- Holds three upward-looking sensors that tell whether a pipe lies in each seat of a lifting platform.
- Datum: the side face of a steel cross tube, 150 high, and the middle of the platform's width.
- Pipe seats: at −190, 0 and 190 across the platform.
- Sensors: threaded barrels M18 × 1, 60 long, about 60 g, with a plug and lead at the lower end. Their faces should stand about 5 above the tube's top.
- The plugs must hang free of the tube and be reachable from below.
- Under the tube: three joists, 100 wide, cross it with their tops at its underside and their middles at −195, 0 and 195, so that one lies beneath each sensor. The gaps between them are 95 wide.
- Surroundings: vibration, dust and falling mill scale.
- 20 a year.

The load is three small sensors, so the thread and the access set the sizes. S355 flat bar, 50 × 8, is welded to the tube by one long edge and stands out like a shelf. The holes lie on its centre line, 25 mm from the tube. That leaves 16 mm between the tube and each barrel, and the plugs hang clear below. The barrels end 95 mm above the joists, enough for a straight plug of about 50 and the bend of its lead. A hand reaches the plugs from below through the gaps beside the joists.

The 8 mm thickness gives eight turns of M18 × 1. Each sensor screws straight in and can be set for height, with no separate bracket. Medium-strength locking compound in the thread then holds it against the vibration.

Three holes at 190 pitch put one sensor under each seat. The bar is 430 long, 25 beyond the outer holes. It is sawn and welded first, then tapped, so that weld heat and spatter can't spoil the fine threads.

The model, in OpenSCAD:

```openscad
/*
Sensor rail.

Stands out from a cross tube, so that the plugs of the pipe sensors hang free under it.

Drawn along Z from one end, with +Y up as fitted. The tube's side face lies at X = -25 and its top at Y = 25; the platform's middle is at Z = 215.
*/

$fn = 96;

PIPE_PITCH = 190;
SENSOR_D = 18;
SENSOR_RAIL = [50, 8, 2 * PIPE_PITCH + 50];
PIPE_SENSORS_Y = [-PIPE_PITCH, 0, PIPE_PITCH];  // a sensor under each pipe seat
eps = 0.01;

// A hole right through a bar that lies along Z.
module bar_hole(size, along, d) {
    translate([0, 0, along])
        rotate([90, 0, 0])
            cylinder(d = d, h = size[1] + 2 * eps, center = true);
}

// A sawn length of flat bar along Z.
module bar(size) {
    translate([-size[0] / 2, -size[1] / 2, 0])
        cube(size);
}

module sensor_rail() {
    difference() {
        bar(SENSOR_RAIL);
        for (y = PIPE_SENSORS_Y)
            bar_hole(SENSOR_RAIL, SENSOR_RAIL[2] / 2 + y, SENSOR_D);
    }
}

sensor_rail();
```
